A tracked mulcher carries its batteries in a bay at the rear of a welded mild steel chassis. Ahead of the bay the chassis is open below, and the cutter throws stones and clippings back through it.

- Close the front of the bay across its full width: 588 mm between the side walls' inner faces.
- The bay's floor is a 4 mm plate. Take its upper face as height 0.
- The engine deck above ends in a lip that hangs down across the full width, 5 mm thick. The lip's lower edge lies at height 80 and its upper end at 116.
- The closure stands on the rear side of that lip and becomes a permanent part of the chassis.
- It carries no structural load, only the impact of small stones.
- Wet clippings and hosing.
- 300 a year.

The opening is 588 mm wide and 80 mm high, and all it needs is a wall that stones don't dent through. I make it a flat rectangle of 2 mm S235, laser-cut. The same steel as the chassis welds to floor, walls and lip without trouble and takes the same coat.

It is 92 mm high, so it laps 12 mm up the back of the deck's lip. A plate cut to exactly 80 mm would have to meet the lip edge to edge, and any error in the bent lip would open a gap. The lap takes up that error and leaves an edge for a fillet weld.

No flanges or ribs are needed: the plate is held on all four sides, and the free height between floor and lip is only 80 mm. At 588 x 92 x 2 mm it weighs 0.85 kg.

The model, in build123d:

```python
"""Partition. It shuts the battery bay against what the rotor throws back.
x is forward and z is measured up from the ground: the floor's upper face, the brief's height 0, lies at z = 84."""

from build123d import *

WALL_Y, WALL_T = 300, 6
INSIDE = WALL_Y - WALL_T
FLOOR_Z = 80
BELLY_T = 4
BELLY_TOP = FLOOR_Z + BELLY_T
DECK_Z = 200
DECK_FROM = 50
DECK_LIP = 36
SKIN_T = 2

with BuildPart() as partition:
    with BuildSketch(Plane.YZ.offset(DECK_FROM)):
        with Locations((0, BELLY_TOP)):
            Rectangle(2 * INSIDE, DECK_Z - DECK_LIP + 12 - BELLY_TOP, align=(Align.CENTER, Align.MIN))
    extrude(amount=-SKIN_T)

result = partition.part
```
